Between a robot's tool flange and its bag gripper goes one part, 300 a year, and its weight counts against the payload. The datum is the flange's axis and face. The flange is 160 mm across, with six M10 threads on a 125 mm circle, the first on the X axis, and, on the same circle at 30°, a reamed hole for a 10 mm dowel. The dowel has to stay with this part and reaches 8 mm into it. A separate ring, 80 mm outside, 64 inside and 13 high, centres the joint in the flange's bore, which is 8 mm deep, and has to be held here by its lower end, which is 80.08 mm across for a press fit. The gripper hangs from two blocks 30 mm wide, at X = ±110 mm, each on three M6 screws at Y = -45, 0 and 45, put in from the flange's side. Fast swings pull one row of screws down with about 2.2 kN. The air is dusty.

The two hole patterns lie in one plane, so a flat plate joins them. I cut it by laser from 15 mm 6061-T6, which keeps the payload free for bags.

It is 256 x 160 mm: long enough to cover the blocks, and as wide as the flange. If the outermost M10 screw carried nothing, 2.2 kN on a 79 mm lever would bend the section at the next pair with 174 N m. That section has about 3,600 mm³, so it sees 48 MPa, far below the alloy's yield.

An 80 mm seat, 6 mm deep, holds the ring above a 64 mm hole. The dowel's hole is blind, so the dowel can't drop through. Seat and dowel hole are milled in one set-up, since together they fix the gripper's position.

The model, in CadQuery:

```python
"""Adapter plate. Its underside lies on z = 0, and the flange's face on z = 15."""

import cadquery as cq

LEAD_IN = 0.8
CLEAR = {6: 6.6, 10: 11}  # clearance hole
TOOL_PILOT = 80
TOOL_CIRCLE = 125
TOOL_DOWEL = 10
DOWEL_LEN = 20
ADAPTER = (256, 160)
ADAPTER_T = 15
ADAPTER_HOLE = 64
RING_IN = 6
BEAM_AT = 110
SPACER_SCREWS = (-45, 0, 45)


def reamed(d, mouth, floor):
    """A blind hole for a pin, about Z; the drill goes a little deeper than the reamer."""
    drill = d - 0.2
    return (
        cq.Workplane("XZ")
        .polyline([
            (0, mouth),
            (d / 2, mouth),
            (d / 2, floor),
            (drill / 2, floor),
            (drill / 2, floor - 1),
            (0, floor - (1 + 0.18 * drill)),
        ])
        .close()
        .revolve(360, (0, 0, 0), (0, 1, 0))
    )


DOWEL_DEPTH = 12
SPACER_HOLES = [(s * BEAM_AT, y) for s in (-1, 1) for y in SPACER_SCREWS]
DOWEL_FLOOR = ADAPTER_T - (DOWEL_LEN - DOWEL_DEPTH)  # blind, so that the dowel is captive

plate = (
    cq.Workplane("XY")
    .box(*ADAPTER, ADAPTER_T, centered=(True, True, False))
    .edges("|Z")
    .fillet(8)
    .faces(">Z")
    .workplane(origin=(0, 0, 0))
    .cboreHole(ADAPTER_HOLE, TOOL_PILOT, RING_IN)
    .faces(">Z")
    .edges(cq.selectors.RadiusNthSelector(-1))
    .chamfer(LEAD_IN)
)

plate = (
    plate.faces(">Z")
    .workplane(origin=(0, 0, 0))
    .polarArray(TOOL_CIRCLE / 2, 0, 360, 6)
    .hole(CLEAR[10])
    .faces(">Z")
    .workplane(origin=(0, 0, 0))
    .pushPoints(SPACER_HOLES)
    .hole(CLEAR[6])
)

dowel_hole = (
    reamed(TOOL_DOWEL, ADAPTER_T, DOWEL_FLOOR)
    .translate((TOOL_CIRCLE / 2, 0, 0))
    .rotate((0, 0, 0), (0, 0, 1), 30)
)

result = plate.cut(dowel_hole)
```
